- Number needed: 150 a year.
- Job: slide under a 200 mm wafer (64 g, centre x = 265) in vacuum and carry it. x runs forward from the rear point, y left from the centre line, z up from the underside.
- Wafer contact: three Ø2 ceramic balls at (239, ±33.5) and (307, 0), 0.45 mm proud, held without adhesive.
- Height: the cassette gap is 5.6 mm; keep 1.5 mm free.
- Support: a flat seat up to x = 163 near the sides and x = 152 in the middle, open below from x = 22 to 134 on the centre line. On the left it ends at a line 27° off centre from (−7.1, 0), then at y = 42.5.
- Ø3 pins at (140, 0) and (16.5, 0), standing 1.7 mm up, locate it with at most 0.04 mm of play.
- M4 button-head screws at (9, 0) and (144, ±31.5).
- Load: 100 N down at x = 302, no lasting bend.
- No trapped gas; static must drain into the seat.

Thickness is caught between the cassette and the hand. The blade bends most where it leaves the seat, at x = 163. At 3 mm the stress there is 100 × 139 / (84 × 3² / 6) = 110 MPa, two fifths of the 276 MPa yield of aluminium 6061-T6. At 2 mm it would be 248 MPa, too near the yield for a load that comes from a hand, and at 4 mm too little of the gap stays free.

The blank is skimmed on both faces to keep it flat, then drilled and profiled. It is anodised, with contact faces and fits masked so that charge can pass.

The outline is 84 mm wide, which leaves 8.5 mm outside the side balls' centres. The tail's 27° flanks follow the seat, and the tip tapers to R5 round the front ball. Ball seats are Ø1.96, flat-bottomed and 1.55 mm deep, so the floor sets the height; a vent opens each one off centre.

A round hole at the front pin locates the blade. A slot at the rear pin only stops it turning. The slot and a groove from the hole end over the open space, so neither holds gas.

The part in CadQuery (millimetres):

```python
"""Blade."""

from math import radians, sin, tan
import cadquery as cq

blade_length = 312
blade_width = 84
blade_t = 3  # with the rests it enters the 5.6 gap of a 200 mm cassette (6.35 pitch)
point_r = 5
shoulder_r = 8
tail_angle = 27  # each flank against the centre line
tip_angle = 30
edge_break = 0.2
screw_clear_d = 4.5
tail_screw_x = 9
front_screw_x, front_screw_y = 144, 31.5
open_hole_d = 5
open_hole_x, open_hole_y = 81, 36
side_rest_x, side_rest_y = 239, 33.5
hole_lead = 0.3  # countersink of the holes that take a screw, insert, dowel or rest
window_rail = 7.7  # the frame left round the seat's window
window_end_x = 134
window_r = 9
rest_d = 2
rest_proud = 0.45  # within 0.02: pressed down to the floor of its seat by a hollow punch that stops on the blade
rest_seat_d = 1.96  # 0.02 to 0.06 tight: the hard ball burnishes its own seat
rest_vent_d, rest_vent_depth, rest_vent_offset = 1, 1.7, 0.85  # off centre, so that the ball can't shut it
tail_dowel_x, front_dowel_x = 16.5, 140
dowel_slip_d, dowel_slip_depth = 3.03, 2.2  # hole and slot in the blade's underside: 0.02 to 0.04 of play
dowel_vent_w = 1.5
dowel_overrun = 1  # of the slot behind its pin, and of slot and vent groove into the seat's window
half_width = blade_width / 2
tail_slope, tip_slope = tan(radians(tail_angle)), tan(radians(tip_angle))
tail_apex_x = point_r - point_r / sin(radians(tail_angle))
tip_apex_x = blade_length - point_r + point_r / sin(radians(tip_angle))
tip_shoulder_x = tip_apex_x - half_width / tip_slope
rest_seat_depth = rest_d - rest_proud
screw_places = [(tail_screw_x, 0), (front_screw_x, front_screw_y), (front_screw_x, -front_screw_y)]
open_hole_places = [(open_hole_x, open_hole_y), (open_hole_x, -open_hole_y)]
rest_places = [(side_rest_x, side_rest_y), (side_rest_x, -side_rest_y), (blade_length - point_r, 0)]
rest_vent_places = [(x - rest_vent_offset, y) for x, y in rest_places]


def flank_x(y, gap=0):
    """x of the blade's rear flank at y, or of a line that runs gap outside it."""
    return tail_apex_x - gap / sin(radians(tail_angle)) + abs(y) / tail_slope


window_start_x = flank_x(0, -window_rail - window_r) - window_r
slot_ends = (tail_dowel_x - dowel_overrun, window_start_x + dowel_overrun)
groove_ends = (window_end_x - dowel_overrun, front_dowel_x)
blade_corners = [
    (tail_apex_x, 0),
    (flank_x(half_width), -half_width),
    (tip_shoulder_x, -half_width),
    (tip_apex_x, 0),
    (tip_shoulder_x, half_width),
    (flank_x(half_width), half_width),
]


def slot(ends, width):
    """A slot on the centre line, its end arcs centred on the two x in ends."""
    start, end = ends
    return (
        cq.Workplane("XY")
        .center((start + end) / 2, 0)
        .slot2D(end - start + width, width)
        .extrude(dowel_slip_depth)
    )


blade = (
    cq.Workplane("XY")
    .polyline(blade_corners)
    .close()
    .extrude(blade_t)
    .edges("|Z and (<X or >X)")
    .fillet(point_r)
    .edges("|Z and (<Y or >Y)")
    .fillet(shoulder_r)
    .faces("<Z or >Z")
    .edges()
    .chamfer(edge_break)
)
blade = (
    blade.faces(">Z")
    .workplane(origin=(0, 0, blade_t))
    .pushPoints(screw_places)
    .cskHole(screw_clear_d, screw_clear_d + 2 * hole_lead, 90)
    .pushPoints(open_hole_places)
    .cskHole(open_hole_d, open_hole_d + 2 * edge_break, 90)
    # Flat-bottomed seats for the rests, each vented through its floor
    .pushPoints(rest_places)
    .cskHole(rest_seat_d, rest_seat_d + 2 * hole_lead, 90, depth=rest_seat_depth)
)
rest_vents = cq.Workplane("XY").pushPoints(rest_vent_places).circle(rest_vent_d / 2).extrude(rest_vent_depth)
blade = blade.cut(rest_vents)

# Blind hole and slot for the dowels, with their lead-ins, and the hole's vent groove
dowel_hole = cq.Workplane("XY").center(front_dowel_x, 0).circle(dowel_slip_d / 2).extrude(dowel_slip_depth)
blade = (
    blade.cut(dowel_hole)
    .cut(slot(slot_ends, dowel_slip_d))
    .edges(
        cq.selectors.BoxSelector(
            (tail_dowel_x - dowel_slip_d, -dowel_slip_d, -0.1),
            (front_dowel_x + dowel_slip_d, dowel_slip_d, 0.1),
        )
    )
    .chamfer(hole_lead)
    .cut(slot(groove_ends, dowel_vent_w))
)

result = blade
```
